- Holds a ball bearing's outer ring against its shoulder in a cast iron bell. Datum: the bearing's rear face.
- Bearing: outer ring 47 mm across, standing 0.2 mm proud of the iron round it. The inner ring turns and is 28.6 mm across.
- Threads in the iron: three M4 on a 58 mm circle, 120 degrees apart.
- Room: a recess 69 mm across. A brake begins 20 mm behind the datum.
- A 25 mm shaft passes through at up to 5,250 rpm.
- Thrust: 70 N from a preload spring, which presses the outer ring on its shoulder, away from the plate; knocks toward the plate when a pulley is fitted.
- Inside a sealed motor, warm and dry; 1,500 a year.

The load is small, so a flat ring is enough; what matters is where it touches. Its 41 mm bore overlaps the 47 mm outer ring by 3 mm all round and stays 6 mm clear of the turning inner ring.

The outside is 68 mm, just inside the 69 mm recess, and leaves 2.75 mm of steel outside the 4.5 mm screw holes.

Because the bearing stands 0.2 mm proud, the plate rests on the bearing and not on the iron, and the three screws pull it down. They pull about 6 mm outside the bearing's edge, which bends the ring, so they are tightened to only 1.5 N m, with thread-locking compound. That gives about 1.9 kN each, far more than the load, and about 190 MPa in the ring as a whole. The 3 N m usual for an M4 screw of class 8.8 would double that to about 390 MPa, past the 355 MPa at which S355 yields. Plate and M4 screw heads take 8 mm of the 20 mm behind the bearing.

The shape is one flat outline with holes, so it is laser cut from sheet without tooling, then tumbled to take off burrs that could get into the bearing, and zinc plated.

The model, in build123d:

```python
"""Clamp plate. Holds the front bearing's outer ring against its shoulder."""

import math
from build123d import *

CLAMP_D, CLAMP_BORE, CLAMP_T, CLAMP_PCD = 68, 41, 4, 58
THREE = (30, 150, 270)  # angles of the three screws
CLAMP_SCREW = (4, 12)
CLEARANCE = {3: 3.4, 4: 4.5}


def polar(diameter, angle):
    return diameter / 2 * math.cos(math.radians(angle)), diameter / 2 * math.sin(math.radians(angle))


CLAMP_HOLES = [polar(CLAMP_PCD, a) for a in THREE]

with BuildPart() as plate:
    with BuildSketch():
        Circle(CLAMP_D / 2)
        Circle(CLAMP_BORE / 2, mode=Mode.SUBTRACT)
        with Locations(*CLAMP_HOLES):
            Circle(CLEARANCE[CLAMP_SCREW[0]] / 2, mode=Mode.SUBTRACT)
    extrude(amount=CLAMP_T)

result = plate.part
```
